- Job: close the rod end of a twin-rod air cylinder, guide and seal the rods, admit air and stop the piston.
- Datum: inner face, against four spacers; depths run outwards. Angles are seen on this face, port at 90°.
- Barrel: 30.42 mm outside, 26.99 mm bore, end 6.35 mm deep; O-ring 29.87 × 1.78 mm round it.
- Rods: two, 6.32 mm, 10.72 mm apart on the 0° line. Each has a bush 7.96 × 6.35 mm, flange 9.53 × 1.19 mm, and an O-ring 6.07 × 1.78 mm.
- Piston stops 3.1 mm deep; restarts at 15 psi against 22 N friction.
- 6-32 tie bolts: 39.62 mm circle, 25° and every 90°, reaching 8.6 mm deep.
- 6-32 mounting screws: 42.93 mm circle, 45° and every 90°, heads sunk outside.
- Port: 1/8 NPT, radial.
- Room: 56 mm across; a moving bar comes to 14.6 mm.
- Loads: 200 psi air; 3.1 kN stop shock (estimate).
- Yearly: 1,200.

The port sets the thickness: its chamfered mouth is 10.84 mm across, and 12.7 mm of head leaves 0.93 mm on each side and 1.9 mm to the moving bar. I turn the head from 6061-T6 bar, mill the holes and anodise it.

A boss rises from the barrel seat's floor to the 3.1 mm stop level and gives the bushes their length. Their flanges sit 0.06 mm below its face, so the piston never strikes bronze. Each rod seal's 9.2 mm groove lies at the foot of the bush seat. The ring goes in from inside and the bush closes the groove; squeeze is 19%.

The boss is cut back 0.5 mm outside an 11.4 mm band. That exposes 313 mm² to the air, 32 N at 15 psi. The band keeps about 110 mm² of metal, so the shock gives 28 MPa.

The tie bolts screw straight into the head and reach 8.6 mm into it.

The model, in FreeCAD:

```python
"""Front head, built inner face up: that face is z = 0, and depths run toward -Z.

In the cylinder it is turned over about Y; front_z, bush_z and rod_seal_z are heights there, above the cylinder's rear face.
"""

import FreeCAD as App
import Part
from FreeCAD import Vector

IN = 25.4
body_length = 2.06 * IN
edge = 0.2  # broken edges and hole mouths
lead_in = 0.3  # chamfer where one piece enters another
no6_d = 0.138 * IN
port_pitch, port_taper = IN / 27, 1 / 16
port_gauge_d, port_flank = 0.3736 * IN, 0.8 * port_pitch  # pitch diameter at the mouth; height of the thread
port_d, port_minor_d = port_gauge_d + port_flank, port_gauge_d - port_flank
port_level = 0.25 * IN  # from the head's inner face
port_thread, port_depth = 7, 7.9  # full thread, and the flat floor
gland_width = 0.093 * IN  # for the 1.78 cord
head_d = 1.99 * IN
front_t = 0.5 * IN
seat_d = 1.2 * IN
front_seat_depth = 0.25 * IN
seat_land = 0.7  # between the inner face and the barrel seal
seat_groove_d = 1.306 * IN
mount_circle, mount_angle = 1.69 * IN, 45  # four 6-32 socket screws mount the body from either end
tie_circle, tie_angle = 1.56 * IN, 65
bolt_count = 4
bolt_hole_d = 3.8
bolt_bore_d, bolt_bore_depth = 6.1, 0.15 * IN
feed_d, feed_length = 3, 5.5  # from the port's floor past the barrel's end
feed_drop = 0.7  # of the feed hole's axis below the seat's floor
boss_d, boss_depth = 0.93 * IN, 3.1  # holds the bushings and stops the piston
boss_width, boss_relief = 0.45 * IN, 0.02 * IN  # its sides are cut back, so that air reaches the piston at the stop
rod_pitch = 0.422 * IN
rod_hole_d = 6.6
rod_gland_d = 9.2
flange_seat_d, flange_seat_depth = 9.7, 1.25  # keeps the bushing's flange under the boss's face
bush_seat_d, bush_length = 5 / 16 * IN, 0.25 * IN
flange_t = 3 / 64 * IN
front_z = body_length - front_t
bush_z = front_z + boss_depth + flange_seat_depth - flange_t
rod_seal_z = bush_z + bush_length + gland_width / 2
Z_AXIS = Vector(0, 0, 1)


def half_section(*corners):
    """A closed outline of (radius, z) corners, to revolve about Z."""
    points = [Vector(r, 0, z) for r, z in corners]
    return Part.Face(Part.makePolygon(points + points[:1]))


def revolve(section):
    return section.revolve(Vector(0, 0, 0), Z_AXIS, 360)


def polar_copies(shape, circle, angle):
    """Copies of a shape, evenly spaced on a bolt circle from the given angle."""
    first = shape.translated(Vector(circle / 2, 0, 0))
    return [first.rotated(Vector(0, 0, 0), Z_AXIS, angle + i * 360 / bolt_count) for i in range(bolt_count)]


def head_section(thickness, seat_depth, stop_d, stop_depth):
    """A head with its barrel seat, its seal groove and the piston's stop in the middle; the inner face is z = 0."""
    rim, seat, groove = head_d / 2, seat_d / 2, seat_groove_d / 2
    return half_section(
        (0, -thickness), (rim - edge, -thickness), (rim, edge - thickness), (rim, -edge), (rim - edge, 0),
        (seat + lead_in, 0), (seat, -lead_in), (seat, -seat_land), (groove, -seat_land),
        (groove, -seat_land - gland_width), (seat, -seat_land - gland_width), (seat, -seat_depth),
        (stop_d / 2, -seat_depth), (stop_d / 2, -stop_depth), (0, -stop_depth))


def feed_offset(seat_depth):
    """How far the feed hole lies off the port's axis."""
    return seat_depth + feed_drop - port_level


def cut_port(body, seat_depth):
    """A 1/8 NPT port toward +Y, its thread a plain cone at the major diameter, and the feed hole under the barrel's end."""
    mouth, inward = Vector(0, head_d / 2, -port_level), Vector(0, -1, 0)
    for d, depth in ((port_d, port_thread), (port_minor_d, port_depth)):
        body = body.cut(Part.makeCone(d / 2, (d - port_taper * depth) / 2, depth, mouth, inward))
    body = body.cut(Part.makeCone(port_d / 2 + lead_in, port_minor_d / 2, port_flank + lead_in, mouth, inward))
    feed_start = mouth - Vector(0, 0, feed_offset(seat_depth))
    return body.cut(Part.makeCylinder(feed_d / 2, port_depth + feed_length, feed_start, inward))


def cut_bolt_holes(body, thickness, circle, angle):
    """Four clearance holes through a head, counterbored at its outer face."""
    hole, bore = bolt_hole_d / 2, bolt_bore_d / 2
    bore_floor = bolt_bore_depth - thickness
    tool = revolve(half_section(
        (0, 0), (hole + edge, 0), (hole, -edge), (hole, bore_floor), (bore, bore_floor),
        (bore, edge - thickness), (bore + edge, -thickness), (0, -thickness)))
    return body.cut(polar_copies(tool, circle, angle))


head = revolve(head_section(front_t, front_seat_depth, boss_d, boss_depth))

relief_z = -boss_depth - boss_relief
relief = Part.makeCylinder(seat_d / 2 - lead_in, boss_relief, Vector(0, 0, relief_z))
relief = relief.cut(Part.makeBox(seat_d, boss_width, boss_relief, Vector(-seat_d / 2, -boss_width / 2, relief_z)))
head = head.cut(relief)

head = cut_bolt_holes(head, front_t, mount_circle, mount_angle)

tie = no6_d / 2
tie_hole = revolve(half_section(
    (0, 0), (tie + edge, 0), (tie, -edge), (tie, edge - front_t), (tie + edge, -front_t), (0, -front_t)))
head = head.cut(polar_copies(tie_hole, tie_circle, 180 - tie_angle))

# flange seat, bushing seat, rod gland and rod hole, from the boss's face down
flange_floor = -boss_depth - flange_seat_depth
gland_top = front_z - rod_seal_z + gland_width / 2
rod_bore = revolve(half_section(
    (0, -boss_depth), (flange_seat_d / 2, -boss_depth), (flange_seat_d / 2, flange_floor),
    (bush_seat_d / 2 + lead_in, flange_floor), (bush_seat_d / 2, flange_floor - lead_in),
    (bush_seat_d / 2, gland_top), (rod_gland_d / 2, gland_top),
    (rod_gland_d / 2, gland_top - gland_width), (rod_hole_d / 2, gland_top - gland_width),
    (rod_hole_d / 2, edge - front_t), (rod_hole_d / 2 + edge, -front_t), (0, -front_t)))
for x in (-rod_pitch / 2, rod_pitch / 2):
    head = head.cut(rod_bore.translated(Vector(x, 0, 0)))

head = cut_port(head, front_seat_depth)

result = head.removeSplitter()
Part.show(result)
```
